A crew opens an outdoor disconnector by pulling a long lever on its shaft with a hook stick. A second, short lever on the same shaft has to end the swing at both ends.

- Shaft: Ø25. A steel hub, Ø35 outside and pinned to the shaft, lies against the lever and has to carry it.
- Stops: two fixed pins, Ø12, centred 54.2 mm from the shaft's axis and 111.6° apart. They stand 25 mm out of the frame.
- The swing between them must be 66°.
- Worst load: 500 N pulled at 269 mm from the axis, taken by one pin.
- Rain, salt and no maintenance.
- Quantity: 600 a year.

The stops fix the width. With pins 111.6° apart and a swing of 66°, each pin stands 22.8° off the lever's centreline at its end position. That is 54.2 × sin 22.8° = 21 mm, less the pin's 6 mm radius, so the lever's edge lies 15 mm out and the lever is 30 mm wide.

The pull gives 135 N m, or 2.7 kN on a pin 50 mm along the lever. The lever's edges run into the hub disc 14.7 mm from the axis. There, 35.3 mm nearer the axis than the pin, a 6 mm plate sees 2,700 × 35.3 / 900 = 106 MPa. Mild steel S235 carries that, and it welds and galvanises well.

The plate is laser-cut. It runs 8 mm past the contact point, so the pin meets a straight edge and not the rounded corner. A Ø42 disc round the shaft leaves a 3.5 mm ledge for the weld to the hub. The bore is 25.3 mm, for the hub does the locating.

The model, in FreeCAD:

```python
"""Stop lever."""

import FreeCAD as App
import Part
from FreeCAD import Vector

SHAFT_D = 25
SHAFT_HUB_D = 35
CRANK_T = 6
STOP_LEVER_W = 30
STOP_RADIUS = 50

lever = Part.makeBox(STOP_RADIUS + 8, STOP_LEVER_W, CRANK_T, Vector(0, -STOP_LEVER_W / 2, 0))
upright_edges = [e for e in lever.Edges if e.BoundBox.ZLength > CRANK_T / 2]
lever = lever.makeFillet(3, upright_edges)

hub = Part.makeCylinder((SHAFT_HUB_D + 7) / 2, CRANK_T)
bore = Part.makeCylinder((SHAFT_D + 0.3) / 2, CRANK_T + 2, Vector(0, 0, -1))

result = lever.fuse(hub).cut(bore).removeSplitter()
Part.show(result)
```
